- Carries a motor's rotor ring on the end of its shaft, in the hip drive of a lifting suit.
- Datum: rear face of the rear shaft bearing, on the axis.
- Shaft: 17 mm, ends 2 mm behind the datum, with three M2.5 threads on a 12.4 mm circle. The joint must also clamp the bearings' inner rings (19.9 mm outside).
- Rotor ring: bore 44, outside 52, from 5.5 mm ahead of the datum to 4.5 mm behind.
- Fixed parts inside the rotor: a 38 mm boss ahead of the datum; behind it a cap and screw heads, from 23 to 38 mm across, reaching 2.6 mm back.
- Coils begin 55.8 mm across; a housing wall lies 11 mm behind the datum.
- 0.9 N m peak; up to 4,500 rpm when the wearer swings a leg.
- Its inertia is felt 2,500-fold at the leg.
- 300 a year.

Inertia settles the material: aluminium 6061, turned thin. The shaft socket and rotor seat are turned in one chucking, so the rotor runs true in its air gap.

The seat is 43.96 mm, which leaves a film for the bond in the 44 mm bore, and a 48 mm flange sets the ring's place. The rim under the rotor is 2 mm thick. Its 40 mm bore passes round the fixed 38 mm boss with 1 mm all round.

At the centre a slim boss, 19.5 mm outside, presses on the inner ring alone. Its socket is 2.4 mm deep and the shaft stands in it by 2 mm. The 0.4 mm left over means that the three screws clamp the bearings before the shaft can bottom.

A ring-shaped recess, 3.5 mm deep, clears the cap's screw heads by 0.9 mm and leaves a 3 mm web.

CAD program (CadQuery, mm):

```python
"""Rotor bell. z runs along the shaft and points ahead; the datum, the rear bearing's rear face, lies at z = -12."""

import math
import cadquery as cq

LEAD_IN = 0.4  # chamfer on seats and spigots
CLAMP_GAP = {"outer ring": 0.2, "inner ring": 0.2, "rotor": 0.4, "rotor bearings": 0.3}  # more than the clamped rings' widths vary
ROTOR_BORE = 44
ROTOR_Z = (-6.5, -16.5)
SHAFT_D = 17
BALL_W = 5
BALL_Z = -2
SHOULDER_D = 19.5
SHAFT_END = -14
BELL_BACK, BELL_WEB, BELL_RIM, BELL_PCD = -18.5, 3, 2, 12.4


def chamfered(points):
    """The outline's corners (r, z), from corners (r, z) or (r, z, chamfer)."""
    out = []
    for before, p, after in zip(points[-1:] + points, points, points[1:] + points[:1]):
        toward = lambda q: tuple(p[i] + (q[i] - p[i]) * p[2] / math.dist(p[:2], q[:2]) for i in (0, 1))
        out += [toward(before), toward(after)] if len(p) > 2 else [p]
    return out


CLEAR = {2.5: 2.9, 3: 3.4, 4: 4.5, 5: 5.5, 6: 6.6}
BALLS_END = BALL_Z - 2 * BALL_W
BELL_FACE, BELL_BORE, ROTOR_SEAT = BELL_BACK + BELL_WEB, ROTOR_BORE - 2 * BELL_RIM, ROTOR_BORE - 0.04  # the rotor is bonded on
BELL = [
    (0, BELL_BACK),
    (0, SHAFT_END - CLAMP_GAP["rotor"]),
    (SHAFT_D / 2 + 0.01, SHAFT_END - CLAMP_GAP["rotor"]),
    (SHAFT_D / 2 + 0.01, BALLS_END, 0.3),
    (SHOULDER_D / 2, BALLS_END),
    (SHOULDER_D / 2, BELL_FACE),  # room for the bearing cap and its screws
    (BELL_BORE / 2, BELL_FACE),
    (BELL_BORE / 2, ROTOR_Z[0]),
    (ROTOR_SEAT / 2, ROTOR_Z[0], LEAD_IN),
    (ROTOR_SEAT / 2, ROTOR_Z[1]),
    (ROTOR_BORE / 2 + BELL_RIM, ROTOR_Z[1]),
    (ROTOR_BORE / 2 + BELL_RIM, BELL_BACK, LEAD_IN),
]

result = (
    cq.Workplane("XZ")
    .polyline(chamfered(BELL))
    .close()
    .revolve(360, (0, 0, 0), (0, 1, 0))
    .copyWorkplane(cq.Workplane("XY"))
    .polarArray(BELL_PCD / 2, 0, 360, 3)
    .hole(CLEAR[2.5], 30)
)
```
